Robot forearm, carrying wrist and 20 kg payload. Zero is the wrist centre; x runs back, y sideways along the wrist axis.

- Rear: turning reducer, face x 758, Ø97, twelve M5 on Ø72 driven from the front, 5 mm dowel on that circle. Cables enter through a Ø60 sleeve flange, 4 mm thick.
- Wrist reducer: seat y −62, Ø86 body, ten M5 on Ø96.
- Opposite, a bearing cartridge: Ø62, four M5 on Ø74, face y +72.
- The wrist between them is 90 mm wide and sweeps back to x 118.
- Two motors, 60 square and 118 long, lie across on plates at y −62, x 240 and y +62, x 340; four M5 each at ±47, ±24. Their sockets reach 51.5 mm from the motor's axis, upward at x 240 and downward at x 340. Belts run outside.
- Covers seat at y ±72: round-ended, x −69 to 668, 138 high, twelve M4 each.
- A cable clip sits inside the +y wall, on a seat at y 50: one M5 at x 450, z −16.
- To set zero, a 4 mm pin goes through the +y cheek at x −51, z 0 into the wrist; an M6 set screw shuts its hole. At the rear, a 4 mm key lies across the +y side of the rim and of the elbow's Ø170 neck, which ends at x 762.

It bears 540 N m at the rear. The elbow drive has almost no torque to spare. IP65. 300 a year.

Weight decides: a hollow casting in A356-T6, sand-cast on one core. At x 400 roof and floor are 5.5 mm thick. The sides are cut open for the motors, so roof, floor and the remaining cheeks carry the load, and toward the rear the box turns into a round neck.

The front is a fork. Bosses round the wrist axis come in to 47.5 mm each side, which leaves 2.5 mm to the wrist; beyond them the fork is 117 mm wide inside. Both wrist bores are finished from one side in a single setting, so they stay in line.

The twelve rear screws lie deep inside. I put an 84 mm hole in the fork's floor, at x 132, because their heads span 72 + 8.5 = 80.5 mm. A long driver goes through, and a rubber plug seals the hole. The rear pilot is 3 mm deep, with a slot for the dowel.

CAD program (FreeCAD, mm):

```python
"""Forearm."""

import math
import FreeCAD as App
import Part
from FreeCAD import Vector


def plane(x_dir, z_dir):
    """The placement of a working plane through the origin."""
    return App.Placement(Vector(0, 0, 0), App.Rotation(x_dir, z_dir.cross(x_dir), z_dir, "ZXY"))


FOREARM_LENGTH = 955
TOP = App.Placement()
NEAR = plane(Vector(1, 0, 0), Vector(0, -1, 0))
FAR = plane(Vector(-1, 0, 0), Vector(0, 1, 0))
REAR = plane(Vector(0, 1, 0), Vector(1, 0, 0))
FRONT = plane(Vector(0, -1, 0), Vector(-1, 0, 0))
LENGTHWISE = plane(Vector(0, 0, 1), Vector(-1, 0, 0))  # x up and y sideways, for the draft of the cover lands
DRAFT, WEDGE, STOCK, END_STOCK = 1.5, 1.2, 3, 4.5  # of sand castings; WEDGE is the draft of long faces; a drafted face has END_STOCK at the parting


def bezier(points):
    curve = Part.BezierCurve()
    curve.setPoles(points)
    return curve.toShape()


def section(x, y0, y1, z0, z1, r, draft, tilt):
    """The two halves of a rounded outline across X. Its flanks lean in from the parting z = 0, and both halves lean along X by tilt."""
    lean, halves = math.radians(draft), []
    pull = 4 / 3 * math.tan(math.pi / 8 - lean / 4) * r
    for way, high in ((1, z1), (-1, -z0)):
        inset = (high - r) * math.tan(lean) + r / math.cos(lean)
        foot = (r * math.cos(lean), r * math.sin(lean))
        corner = [foot, (foot[0] - pull * math.sin(lean), foot[1] + pull * math.cos(lean)), (pull, r), (0, r)]
        right, left = [[Vector(x + tilt * (high - r + v), y + side * (u - inset), way * (high - r + v)) for u, v in corner] for y, side in ((y1, 1), (y0, -1))]
        halves.append([Part.makeLine(Vector(x, y1, 0), right[0]), bezier(right), Part.makeLine(right[3], left[3]), bezier(left[::-1]), Part.makeLine(left[0], Vector(x, y0, 0))])
    return halves


def even(rows, count):
    """Rows at even steps, on curves that pass through the given ones and never overshoot them."""
    steps = [math.hypot(b[0] - a[0], max(abs(v - u) for u, v in zip(a[1:5], b[1:5]))) for a, b in zip(rows, rows[1:])]
    rates = [[(v - u) / h for u, v in zip(a, b)] for a, b, h in zip(rows, rows[1:], steps)]
    slopes = [rates[0], *([2 * p * q / (p + q) if p * q > 0 else 0 for p, q in zip(a, b)] for a, b in zip(rates, rates[1:])), rates[-1]]
    out = []
    for i in range(count):
        s, k = i * sum(steps) / (count - 1), 0
        while k < len(steps) - 1 and s > steps[k]:
            s, k = s - steps[k], k + 1
        t, h = s / steps[k], steps[k]
        out.append([(1 + 2 * t) * (1 - t) ** 2 * a + t * (1 - t) ** 2 * h * p + t * t * (3 - 2 * t) * b + t * t * (t - 1) * h * q for a, b, p, q in zip(rows[k], rows[k + 1], slopes[k], slopes[k + 1])])
    return out


def barrel(row, radius, across):
    """Rows that close a body with a barrel beyond this row, from the row outward. across: 1 if it narrows in y, 3 if in z."""
    out = []
    for angle in (14, 28, 42, 56, 70, 82):
        c, s, new = math.cos(math.radians(angle)), math.sin(math.radians(angle)), list(row)
        middle = (row[across] + row[across + 1]) / 2
        new[0], new[across], new[across + 1] = row[0] + radius * s, middle - abs(radius) * c, middle + abs(radius) * c
        new[5] = min(row[5], 0.6 * abs(radius) * c)
        out.append(new)
    return out


def body(rows, count, end_draft=0):
    """A smooth solid along X through rows (x, y0, y1, z0, z1, corner radius)."""
    rows = even(rows, count)
    first, last = rows[0][0], rows[-1][0]
    sections = [section(*row, DRAFT + 0.5, math.tan(math.radians(end_draft)) * (first + last - 2 * row[0]) / (last - first)) for row in rows]
    skin = Part.makeLoft([Part.Wire(upper + lower[::-1]) for upper, lower in sections], False, False, False, 8)
    ends = [Part.Face(Part.Wire([*half, Part.makeLine(half[-1].Vertexes[-1].Point, half[0].Vertexes[0].Point)])) for half in sections[0] + sections[-1]]
    shell = Part.makeCompound([*skin.Faces, *ends])
    shell.sewShape()
    return Part.Solid(shell)


def polar(radius, angle, centre=(0, 0)):
    return centre[0] + radius * math.cos(math.radians(angle)), centre[1] + radius * math.sin(math.radians(angle))


def circle_of(diameter, count, start=0):
    return [polar(diameter / 2, start + 360 * k / count) for k in range(count)]


def outline(points):
    """A face through corners (x, y) or (x, y, radius)."""
    corners = [Vector(p[0], p[1], 0) for p in points]
    count = len(points)
    ends, arcs = [], []
    for i, (corner, point) in enumerate(zip(corners, points)):
        if len(point) == 2:
            ends.append((corner, corner))
            arcs.append([])
            continue
        r = point[2]
        back = (corners[i - 1] - corner).normalize()
        ahead = (corners[(i + 1) % count] - corner).normalize()
        half = back.getAngle(ahead) / 2
        start, end = corner + back * (r / math.tan(half)), corner + ahead * (r / math.tan(half))
        middle = corner + (back + ahead).normalize() * (r / math.sin(half) - r)
        ends.append((start, end))
        arcs.append([Part.Arc(start, middle, end).toShape()])
    edges = []
    for i in range(count):
        edges += [*arcs[i], Part.makeLine(ends[i][1], ends[(i + 1) % count][0])]
    return Part.Face(Part.Wire(edges))


def slab(plane, points, z0, z1):
    """An outline on a plane, extruded from z0 to z1."""
    low, high = min(z0, z1), max(z0, z1)
    return outline(points).translated(Vector(0, 0, low)).extrude(Vector(0, 0, high - low)).transformed(plane.toMatrix())


def spun(plane, profile, centre=(0, 0)):
    """A profile of corners (radius, z) or (radius, z, fillet), revolved about a plane's normal."""
    face = outline(profile).rotated(Vector(0, 0, 0), Vector(1, 0, 0), 90)
    solid = face.revolve(Vector(0, 0, 0), Vector(0, 0, 1), 360)
    return solid.translated(Vector(*centre, 0)).transformed(plane.toMatrix())


def boss(plane, centre, diameter, z0, z1):
    """A round boss from its root z0 to its face z1, drafted."""
    r = diameter / 2
    return spun(plane, [(0, z0), (r + abs(z1 - z0) * math.tan(math.radians(DRAFT)), z0), (r, z1), (0, z1)], centre)


def wedge(plane, low, high, half=250):
    """Gives draft to the faces of a casting that lie along the pull: low and high on the plane's y at the parting, with the pull along its x."""
    fall = half * math.tan(math.radians(WEDGE))
    return slab(plane, [(-half, low + fall), (0, low), (half, low + fall), (half, high - fall), (0, high), (-half, high - fall)], -1200, 1200)


def rectangle(x0, x1, y0, y1, r=0):
    return [(x, y, r) if r else (x, y) for x, y in ((x0, y0), (x1, y0), (x1, y1), (x0, y1))]


def slot(start, end, width, z0, z1):
    """A round-ended slot between two points, from z0 to z1."""
    start, end = Vector(*start, z0), Vector(*end, z0)
    reach = (end - start).normalize() * (width / 2)
    side = Vector(-reach.y, reach.x, 0)
    edges = [Part.makeLine(start - side, end - side), Part.Arc(end - side, end + reach, end + side).toShape(),
             Part.makeLine(end + side, start + side), Part.Arc(start + side, start - reach, start - side).toShape()]
    return Part.Face(Part.Wire(edges)).extrude(Vector(0, 0, z1 - z0))


PITCH = {3: 0.5, 4: 0.7, 5: 0.8, 6: 1, 8: 1.25, 10: 1.5, 12: 1.75}
TAP_DRILL = {3: 2.5, 4: 3.3, 5: 4.2, 6: 5, 8: 6.8, 10: 8.5, 12: 10.2}
CLEAR = {3: 3.4, 4: 4.5, 5: 5.5, 6: 6.6, 8: 9, 10: 11, 12: 13.5, 16: 18}
POINT, LEAD_IN = 140, 0.5  # drill point angle; chamfer of seats
ZERO_KEY = 4


def point_of(d):
    return d / 2 / math.tan(math.radians(POINT / 2))


def drilled(d, top, floor):
    return [(0, top), (d / 2, top), (d / 2, floor), (0, floor - point_of(d))]


def widened(d, top, floor, core, core_floor):
    return [(0, top), (d / 2, top), (d / 2, floor), *drilled(core, floor, core_floor)[1:]]


# The solids that one feature takes away, in its plane's coordinates
def flat(x0, x1, y0, y1, floor, top, r):
    """r: corner radius of a pocket."""
    return slab(TOP, rectangle(x0, x1, y0, y1, r), floor, top + 1)


def notch(points, width, top, floor):
    """A round-ended slot between two points."""
    return slot(*points, width, floor, top + 1)


def backface(d, floor, top):
    """A seat on the far side of a wall, cut through its hole."""
    return spun(TOP, rectangle(0, d / 2, floor, top))


def groove(d, width, top, floor):
    """For an O-ring; d is its middle."""
    return spun(TOP, rectangle((d - width) / 2, (d + width) / 2, floor, top + 0.5))


def bore(d, floor, top, mouth=None):
    """mouth: a lead-in there."""
    r = d / 2
    wall = [(r, top + 0.5)] if mouth is None else [(r, mouth - LEAD_IN), (r + LEAD_IN + 0.1, mouth + 0.1), (r, mouth + 0.1), (r, top + 0.5)]
    return spun(TOP, [(0, floor), (r, floor), *wall, (0, top + 0.5)])


def drill(points, d, top, floor):
    return [spun(TOP, drilled(d, top + 0.5, floor), point) for point in points]


def ream(points, d, top, floor):
    return [spun(TOP, widened(d, top + 0.5, floor, round(d - 0.2, 1), floor - 1), point) for point in points]


def tap(points, d, top, floor, through=None):
    """through: the drill goes on to this height."""
    core_floor = floor - 2 * PITCH[d] if through is None else through
    return [spun(TOP, widened(d, top + 0.5, floor, TAP_DRILL[d], core_floor), point) for point in points]


def flipped(points):
    """The same points, as the opposite working plane sees them: near to far, front to rear."""
    return [(-x, y) for x, y in points]


SLIDE = 0.02
CORD_GROOVE = 2.7
CORD_DEPTH = 1.5
J4_DOWEL = (5, 12)
DOWEL_TRAVEL = 0.5  # each way along its slot


def dowel_slot(dowel, at, face):
    """at: the dowel's place, from the axis that the slot points to."""
    radius, angle = math.hypot(*at), math.degrees(math.atan2(at[1], at[0]))
    floor = face - dowel[1] / 2 - 0.5
    return notch([polar(radius + way * DOWEL_TRAVEL, angle) for way in (-1, 1)], dowel[0] + SLIDE, face, floor)


# strain wave reducer of J4, hollow size 32 with output pilot
J4_UNIT_OUTPUT, J4_UNIT_FACE = 97, 25
J4_OUTPUT_SCREWS, J4_DOWEL_AT = circle_of(72, 12), polar(36, 105)
# strain wave reducer of J5, closed size 25 with input shaft
J5_UNIT_OD, J5_UNIT_BODY = 107, 86
J5_CASE_SCREWS = circle_of(96, 10, 180 / 10)
NECK_RADIUS = 85
J4_SEAT = 172
J4_ZERO = NECK_RADIUS - 2.5
CHEEK_RADIUS, COVER_SEAT, FORK_GAP, FORK_BOSS = 72, 72, 58.5, 47.5
J4_FACE = FOREARM_LENGTH - J4_SEAT - J4_UNIT_FACE
FOREARM_END, END_WALL = J4_FACE + 3, J4_FACE - 12
FOREARM_SECTIONS = [(0, 66, CHEEK_RADIUS, 8), (150, 66, 74, 9), (400, 66, 75, 12), (540, 67, 77, 32), (630, 70, 81, 56), (700, 82, 84, 76), (FOREARM_END + END_STOCK, NECK_RADIUS, NECK_RADIUS, 82)]  # x, half width, half height, corner radius
COVER_HALF = 69
COVER_END = 668
COVER_SCREWS = [(-63, 0), (COVER_END - 6, 0)] + [(x, z) for x in range(60, 541, 120) for z in (-63, 63)]
CROTCH = [(132, 50), (205, 100)]
WRIST_SEAT, BELT_SPANS = 62, (240, 340)  # of the J5 unit and the motor plates; J5 and J6 motors from the wrist centre
PLATE_SLOTS = [(x, z) for x in (-47, 47) for z in (-24, 24)]
CARTRIDGE_PILOT, CARTRIDGE_SCREWS, SLEEVE_FLANGE, END_HOLE = 62, circle_of(74, 4, 45), 60, 50
CHEEK_POCKET = 65
ACCESS_HOLE = 84
ACCESS_CORE = 80
J4_OUTPUT_O_RING = 88
PAD_INSIDE, FOREARM_CLIP, SLEEVE_SEAT, J5_ZERO, J5_PIN = WRIST_SEAT - 12, (450, -16), J4_FACE - 4, (51, 0), 4  # J5's pin hole, on the far plane, is shut by a set screw


def forearm_skin():
    rows = [(x, -w, w, -h, h, r) for x, w, h, r in FOREARM_SECTIONS]
    forearm = body(barrel(rows[0], -CHEEK_RADIUS, 3)[::-1] + rows, 44, DRAFT)
    lands = slot((0, 0), (COVER_END - COVER_HALF, 0), 2 * COVER_HALF + 1, -COVER_SEAT - 5, COVER_SEAT + 5).transformed(NEAR.toMatrix())
    return forearm.fuse(lands.common(wedge(LENGTHWISE, -COVER_SEAT - 3.5, COVER_SEAT + 3.5)))  # for the covers


def forearm_cores():
    crotch = [(-100, 100), *CROTCH[::-1]]
    fork = slab(NEAR, crotch + [(x, -z) for x, z in crotch[::-1]], -FORK_GAP, FORK_GAP)
    fork = fork.cut([spun(side, [(0, FORK_BOSS), (57, FORK_BOSS, 2), (59, FORK_GAP + 1), (0, FORK_GAP + 1)]) for side in (NEAR, FAR)])
    cores = [fork]
    for side, hole in ((NEAR, J5_UNIT_BODY), (FAR, CARTRIDGE_PILOT)):
        cores.append(spun(side, rectangle(0, hole / 2 - STOCK, 0, 105)))
    cores.append(spun(REAR, rectangle(0, ACCESS_CORE / 2, CROTCH[0][0] - 10, CROTCH[0][0] + 20)))  # a long driver reaches the screws of J4 through it
    room = body([(x, -w, w, -h, h, r) for x, w, h, r in ((141, 59, 46, 9), (176, 59.5, 68.5, 10), (400, 59.5, 69.5, 11), (540, 59, 71, 28), (640, 58, 75, 48), (700, 70, 77, 65), (END_WALL - 2, 76, 77, 72))], 30)
    cores.append(spun(REAR, rectangle(0, END_HOLE / 2 - STOCK, END_WALL - 10, FOREARM_END + 35)))
    pads = [boss(NEAR, FOREARM_CLIP, 20, -70, -PAD_INSIDE)]  # seat of the cable clip
    for way, span, windows in ((1, BELT_SPANS[0], [(314, 610)]), (-1, BELT_SPANS[1], [(186, 266), (470, 610)])):
        pads.append(slab(NEAR, rectangle(span - 64, span + 64, -42, 42, 8), way * PAD_INSIDE, way * 70))  # pad of the motor plate
        pocket = slab(NEAR, rectangle(66, 610, -53, 53, 14), way * CHEEK_POCKET, way * 105)
        openings = [slab(NEAR, rectangle(span - 36, span + 36, -way * 36, way * 55, 8), 0, way * 105)]
        openings += [slab(NEAR, rectangle(x0, x1, -53, 53, 14), 0, way * 105) for x0, x1 in windows]
        cores.append(pocket.multiFuse(openings).removeSplitter())
    cores.append(room.cut(pads))
    return cores


def cover_side(way, span):
    land = sorted((way * (-COVER_HALF - 2), way * (COVER_END + 2)))
    return [
        flat(*land, -COVER_HALF - 2, COVER_HALF + 2, COVER_SEAT, COVER_SEAT + 7, COVER_HALF + 1),  # land of the cover
        *tap([(way * x, z) for x, z in COVER_SCREWS], 4, COVER_SEAT, COVER_SEAT - 7.5),  # cover screws
        flat(way * span - 62, way * span + 62, -39, 39, WRIST_SEAT, CHEEK_POCKET, 8.5),  # seat of the motor plate
        *tap([(way * span + x, z) for x, z in PLATE_SLOTS], 5, WRIST_SEAT, 48, 46),  # plate screws
    ]


FOREARM_CUTS = [
    (FAR, [
        *cover_side(-1, BELT_SPANS[1]),
        bore(CARTRIDGE_PILOT - 0.5, FORK_BOSS - 1, COVER_SEAT, mouth=COVER_SEAT),  # cartridge bore, rough
        *tap(CARTRIDGE_SCREWS, 5, COVER_SEAT, COVER_SEAT - 12),  # cartridge screws
        *tap(flipped([FOREARM_CLIP]), 5, CHEEK_POCKET, PAD_INSIDE - 2, PAD_INSIDE - 4),  # clip screw
        *tap([J5_ZERO], 6, COVER_SEAT, COVER_SEAT - 9),  # J5 zero
        *ream([J5_ZERO], J5_PIN, COVER_SEAT - 11, FORK_BOSS - 1),  # J5 zero
        notch([(9 - FOREARM_END, 0), (-3 - FOREARM_END, 0)], ZERO_KEY, NECK_RADIUS + 1, J4_ZERO),  # J4 zero
    ]),
    (NEAR, [
        *cover_side(1, BELT_SPANS[0]),
        bore(J5_UNIT_OD + 2, WRIST_SEAT, COVER_SEAT),  # seat of the J5 unit
        bore(J5_UNIT_BODY, FORK_BOSS - 1, WRIST_SEAT, mouth=WRIST_SEAT),  # pilot of the J5 unit
        bore(CARTRIDGE_PILOT, -COVER_SEAT - 1, -FORK_BOSS),  # cartridge bore, in line
        *tap(J5_CASE_SCREWS, 5, WRIST_SEAT, WRIST_SEAT - 9.5),  # unit screws
    ]),
    (REAR, [
        bore(2 * NECK_RADIUS + 8, FOREARM_END, FOREARM_END + END_STOCK),  # end face
        bore(J4_UNIT_OUTPUT, J4_FACE, FOREARM_END, mouth=FOREARM_END),  # pilot of the J4 output
        groove(J4_OUTPUT_O_RING, CORD_GROOVE, J4_FACE, J4_FACE - CORD_DEPTH),  # O-ring groove
        bore(SLEEVE_FLANGE, SLEEVE_SEAT, J4_FACE, mouth=J4_FACE),  # seat of the cable sleeve
        bore(END_HOLE, END_WALL - 3, SLEEVE_SEAT),  # way of the cables
        dowel_slot(J4_DOWEL, *flipped([J4_DOWEL_AT]), J4_FACE),
        backface(83, END_WALL - 4, END_WALL),  # screw seats
        *drill(J4_OUTPUT_SCREWS, CLEAR[5], J4_FACE, END_WALL - 1),  # output screws
    ]),
    (FRONT, [bore(ACCESS_HOLE, -CROTCH[0][0] - 12, -CROTCH[0][0])]),  # seat of the access plug, which seals in it
]
skin = forearm_skin()
cores = forearm_cores()
cutters = [solid.transformed(side.toMatrix()) for side, solids in FOREARM_CUTS for solid in solids]

casting = skin.cut(cores)
casting = casting.cut(cutters)

result = casting
Part.show(result)
```
